Datum for this motor shaft is the back face of its front bearing, a 6001 (12 mm bore, 8 mm wide). In front, a grease seal runs on 12 mm diameter from 8.5 to 13.5 mm, and a sun gear's back face stands at 19 mm. The sun's shank has an 8.02 mm pilot 4 mm long, then a 7.03 mm serration 5.5 mm long. Behind the datum come a magnet core of 14 mm bore from 2 to 27 mm, a 6000 bearing (10 mm bore) from 28 to 36, and a brake hub of 8 mm bore from 39 to 48, with a 2 × 2 × 8 key and a DIN 6799 clip. The motor gives 1.63 N m at peak, the brake holds 2.5 N m, and speed reaches 2,850 r/min. Build rate: 3,000 a year.

Everything behind the front bearing goes on from the rear, so the diameters step down from 14 to 10 to 8 mm. A 16 mm collar, 2 mm long, separates the front bearing from the magnet core.

The brake end decides the strength. With its keyseat, the 8 mm end has a sound core of about 6.8 mm, and 2.5 N m puts 40 MPa of shear on it. Tempered 42CrMo4 carries that well, and the seal's track is hardened.

The front end is bored for the sun: 8 mm for its ground pilot, which centres the gear, then 7 mm, where the serration cuts its own grip. The sun can go in at any angle and needs no cross pin. That leaves 2 mm of wall inside the 12 mm journal.

The core's seat is 14.03 mm and knurled for a press fit. The shaft is 70 mm long, turned from bar and ground on its seats.

CAD program (FreeCAD, mm):

```python
"""Rotor shaft. z = 0 at the drive bearing's shoulder; the core's seat is knurled."""

import FreeCAD as App
import Part
from FreeCAD import Vector

PRESS = 0.03
ROTOR_BEARING_PRESS = 0.006
PLAY = 0.03
WALL = 10
CASE_AT = WALL
CASE_L = 61
NOSE_L = 29
LIP_SEAL, SEAL_GAP = (30, 52, 7), 0.5  # DIN 3760: bore, outside, width
MAIN_BEARING = (25, 47, 12, 32)  # 6005 C3: bore, outside, width, inner ring
SPACER_L = 15.5
NOSE_AT = CASE_AT - NOSE_L
FRONT_BEARING_AT = NOSE_AT + LIP_SEAL[2] + SEAL_GAP
REAR_BEARING_AT = FRONT_BEARING_AT + MAIN_BEARING[2] + SPACER_L
SHAFT_AT = REAR_BEARING_AT + MAIN_BEARING[2]
IN_FACE, OUT_FACE = 8, 14
SHAFT_COLLAR_L = 1
OUT_CARRIER_T = 6
IN_CARRIER_T = 5
CHEEK_T = 4
CHEEK_GAP = 0.8
PLANET_WASHER_T = 0.5
END_FLOAT = 0.2
CARRIER_FLOAT = 0.5
OUT_RACE = OUT_FACE + 2 * PLANET_WASHER_T + END_FLOAT
SHANK_PILOT = (8, 4)
SHANK_SERRATION = (7, 5.5)
OUT_PIN_AT = SHAFT_AT + SHAFT_COLLAR_L + OUT_CARRIER_T
CHEEK_AT = OUT_PIN_AT + OUT_RACE
IN_CARRIER_AT = CHEEK_AT + CHEEK_T + CHEEK_GAP
IN_PIN_AT = IN_CARRIER_AT + IN_CARRIER_T
IN_SUN_AT = IN_PIN_AT + 2 * CARRIER_FLOAT
ADAPTER_AT, ADAPTER_T = CASE_AT + CASE_L, 3.5
FLANGE_AT = ADAPTER_AT + ADAPTER_T
GREASE_SEAL = (12, 22, 5)
DRIVE_BEARING, TAIL_BEARING = (12, 28, 8, 17.1), (10, 26, 8, 15.1)  # 6001 and 6000
COVER_AT = 116.5
SPIGOT_L = 8
BRAKE_PILOT_L = 2
DRIVE_BEARING_AT = FLANGE_AT + GREASE_SEAL[2] + 0.5
TAIL_BEARING_AT = 116
BRAKE_AT = COVER_AT + SPIGOT_L
STATOR_AT = 90
ROTOR_AT = DRIVE_BEARING_AT + DRIVE_BEARING[2]
ROTOR_END_D, ROTOR_COLLAR_D, ROTOR_SEAT_D = 8, 16, 14
HUB_KEY = (2, 2, 8)
HUB_KEY_SEAT = 1.2
CLIP_GROOVE_D = 6
CLIP_GROOVE_W = 0.75
BRAKE_HUB_L = 9
BRAKE_HUB_AT = BRAKE_AT + BRAKE_PILOT_L + 0.5
ROTOR_TIP_AT = BRAKE_HUB_AT + BRAKE_HUB_L + 3


def turned(profile):
    points = [Vector(r, 0, z) for r, z in profile]
    face = Part.Face(Part.makePolygon(points + points[:1]))
    return face.revolve(Vector(0, 0, 0), Vector(0, 0, 1), 360)


def ring_profile(bore, outside, start, end):
    return [(bore / 2, start), (outside / 2, start), (outside / 2, end), (bore / 2, end)]


def keyseat(key, shaft_d, depth, middle):
    """The outline of a round-ended key on the floor of its seat, on the shaft's +y side."""
    y = shaft_d / 2 - depth
    r = key[0] / 2
    low, high = middle - key[2] / 2 + r, middle + key[2] / 2 - r
    a, b, c, d = Vector(-r, y, low), Vector(r, y, low), Vector(r, y, high), Vector(-r, y, high)
    edges = [
        Part.Arc(a, Vector(0, y, low - r), b).toShape(),
        Part.LineSegment(b, c).toShape(),
        Part.Arc(c, Vector(0, y, high + r), d).toShape(),
        Part.LineSegment(d, a).toShape(),
    ]
    return Part.Face(Part.Wire(edges))


SHANK_STEP = IN_FACE + SHANK_PILOT[1]
SHANK_END = SHANK_STEP + SHANK_SERRATION[1]


def on_rotor(station):
    return station - ROTOR_AT


DRIVE_JOURNAL_R, TAIL_JOURNAL_R = (DRIVE_BEARING[0] + ROTOR_BEARING_PRESS) / 2, (TAIL_BEARING[0] + ROTOR_BEARING_PRESS) / 2
CORE_SEAT_R, HUB_SEAT_R = (ROTOR_SEAT_D + PRESS) / 2, (ROTOR_END_D - PLAY) / 2
ROTOR_NOSE, SOCKET_STEP, SOCKET_FLOOR = (on_rotor(IN_SUN_AT + z) for z in (IN_FACE, SHANK_STEP, SHANK_END + 0.5))
ROTOR_FRONT = [(DRIVE_JOURNAL_R - 0.6, ROTOR_NOSE), (DRIVE_JOURNAL_R, ROTOR_NOSE + 0.6), (DRIVE_JOURNAL_R, 0), (ROTOR_COLLAR_D / 2, 0)]
SUN_SOCKET = [(SHANK_PILOT[0] / 2 + 0.3, ROTOR_NOSE), (SHANK_PILOT[0] / 2, ROTOR_NOSE + 0.3), (SHANK_PILOT[0] / 2, SOCKET_STEP),
              (SHANK_SERRATION[0] / 2, SOCKET_STEP + 0.5), (SHANK_SERRATION[0] / 2, SOCKET_FLOOR)]
SOCKET_DRILL, SOCKET_DRILLED = SHANK_SERRATION[0] - 0.5, SOCKET_FLOOR + 0.5
ROTOR_BACK = [(HUB_SEAT_R - 0.4, on_rotor(ROTOR_TIP_AT)), (HUB_SEAT_R, on_rotor(ROTOR_TIP_AT) - 0.4), (HUB_SEAT_R, on_rotor(BRAKE_HUB_AT)),
              (TAIL_JOURNAL_R - 0.3, on_rotor(BRAKE_HUB_AT)), (TAIL_JOURNAL_R, on_rotor(BRAKE_HUB_AT) - 0.3),
              (TAIL_JOURNAL_R, on_rotor(TAIL_BEARING_AT)),
              (CORE_SEAT_R - 0.5, on_rotor(TAIL_BEARING_AT)), (CORE_SEAT_R, on_rotor(TAIL_BEARING_AT) - 0.5),
              (CORE_SEAT_R, on_rotor(STATOR_AT)), (ROTOR_COLLAR_D / 2, on_rotor(STATOR_AT))]
CLIP_Z, HUB_KEY_Z = on_rotor(BRAKE_HUB_AT + BRAKE_HUB_L), on_rotor(BRAKE_HUB_AT + BRAKE_HUB_L / 2)

shaft = turned([(0, ROTOR_FRONT[0][1]), *ROTOR_FRONT, *reversed(ROTOR_BACK), (0, ROTOR_BACK[0][1])])
shaft = shaft.cut(turned(ring_profile(CLIP_GROOVE_D, ROTOR_END_D + 1, CLIP_Z, CLIP_Z + CLIP_GROOVE_W)))
shaft = shaft.cut(keyseat(HUB_KEY, ROTOR_END_D, HUB_KEY_SEAT, HUB_KEY_Z).extrude(Vector(0, HUB_KEY[1], 0)))
shaft = shaft.cut(turned([(0, ROTOR_NOSE), *SUN_SOCKET, (0, SOCKET_FLOOR)]))
shaft = shaft.cut(Part.makeCylinder(SOCKET_DRILL / 2, SOCKET_DRILLED - SOCKET_FLOOR, Vector(0, 0, SOCKET_FLOOR)))

result = shaft
Part.show(result)
```
